A toy quadcopter without a camera needs a dark, glossy eye in its nose, which can hit furniture. It fills a 5.2 mm round port with a level axis, in a 0.9 mm wall whose outer face leans back 15° toward the bottom; it goes in from inside, and a rib 1.2 mm wide on the hull's other half then stands 2.02 mm behind that outer face, measured square to the wall, and reaches down to 1.6 mm above the port's axis. It must stay put by itself until the hull is closed, and 200,000 are needed a year.

The lens has to resist pushes both ways without glue. Two ears, 7.6 mm across and 3 mm high, overlap the port by 1.2 mm a side and stop it from falling out. They are cut to the wall's 15° lean and are 1.1 mm thick. The barrel ends flush with their backs, 0.02 mm short of the rib. With these two ears alone, a push on the middle tips the lens inward, with little but the light press against it: the rib backs only the barrel's top edge and ends 1.6 mm above the axis, and the ears reach only 1.5 mm above it. So a third ear, 5.2 mm wide, with the same lean and thickness, stands on top of the barrel and overlaps the wall above the port by 0.7 mm. To tip in about the rib's end, the lens would have to drive this ear out through the wall. A push on the axis acts 1.6 mm below the rib's end, and the wall answers about 1.35 mm above it, with 1.6 / 1.35 = 1.2 times the push. The rib bears the sum, 2.2 times the push, or 4.1 times if the push is at the lens's lower edge; the designer of the hull's other half is asked to size the rib's root for that. The barrel is 0.04 mm larger than the port, a light press that holds it during assembly.

Smoked polycarbonate gives the gloss and takes knocks better than acrylic. It is injection moulded along the barrel's axis. A shallow 3.6 mm dome inside a flat rim makes it read as a camera. The back is hollowed to leave a front about 1.3 mm thick, close to the 1.1 mm barrel wall, so the face doesn't sink.

The part in CadQuery (millimetres):

```python
"""Nose lens, drawn in its place in the aircraft: the nose points to -y and up is +z.
The port's axis lies at x = 0, z = 14.4, and meets the wall's outer face at y = -36.49."""

import math
import cadquery as cq

WALL = 0.9
NOSE_Y = -37.4
SEAM_Z = 17.8
NOSE_LEAN = 15
LENS_D, LENS_Z, LENS_FACE_Y, PORT_Y = 5.2, 14.4, -36.7, -30.0
LENS_DOME_D, LENS_DOME_H, LENS_WALL = 3.6, 0.4, 1.1
LENS_EARS_W, LENS_EARS_H = 7.6, 3.0
LENS_EAR_TOP = SEAM_Z - 0.1  # the wall on which the upper ear bears ends at the seam
GRIP = 0.04


def polar(r, angle):
    return r * math.cos(math.radians(angle)), r * math.sin(math.radians(angle))


def lens_seat():
    """The inner face of the nose, looking inward."""
    inward = cq.Vector(0, *polar(1, NOSE_LEAN))
    return cq.Plane(cq.Vector(0, NOSE_Y, SEAM_Z) + inward * WALL, xDir=(1, 0, 0), normal=inward)


seat = lens_seat()
r, dome = (LENS_D + GRIP) / 2, LENS_DOME_D / 2
dome_tip = LENS_FACE_Y + 0.3 - LENS_DOME_H
dome_r = (dome**2 + LENS_DOME_H**2) / (2 * LENS_DOME_H)
mid_x, mid_y = polar(dome_r, math.degrees(math.atan(LENS_DOME_H / dome)) - 90)

lens = (
    cq.Workplane("XY", origin=(0, 0, LENS_Z))
    .moveTo(0, dome_tip)
    .threePointArc((mid_x, dome_tip + dome_r + mid_y), (dome, LENS_FACE_Y + 0.3))
    .lineTo(dome + 0.2, LENS_FACE_Y)
    .lineTo(r - 0.3, LENS_FACE_Y)
    .lineTo(r, LENS_FACE_Y + 0.3)
    .lineTo(r, -32)
    .lineTo(r - LENS_WALL, -32)
    .lineTo(r - LENS_WALL - 0.1, LENS_FACE_Y + 1.3)
    .lineTo(0, LENS_FACE_Y + 1.3)
    .close()
    .revolve(360, (0, 0, 0), (0, 1, 0))
    .cut(cq.Workplane(seat).workplane(offset=LENS_WALL).rect(40, 40).extrude(20))
)

# three ears that lie against the inside of the nose; the upper one keeps a push from tipping the lens in under the hull's rib
port = cq.Workplane("XZ", origin=(0, PORT_Y, LENS_Z))
ear_h = LENS_EAR_TOP - LENS_Z
upper_ear = port.center(0, ear_h / 2).rect(LENS_D, ear_h).extrude(8).edges("|Y").fillet(0.6)
ears = (
    cq.Workplane("XZ", origin=(0, PORT_Y, LENS_Z))
    .rect(LENS_EARS_W, LENS_EARS_H)
    .extrude(8)
    .edges("|Y")
    .fillet(0.6)
    .union(upper_ear)
    .cut(cq.Workplane("XZ", origin=(0, PORT_Y, LENS_Z)).circle(r - 0.4).extrude(8))
    .intersect(cq.Workplane(seat).rect(40, 40).extrude(LENS_WALL))
)

result = lens.union(ears)
```
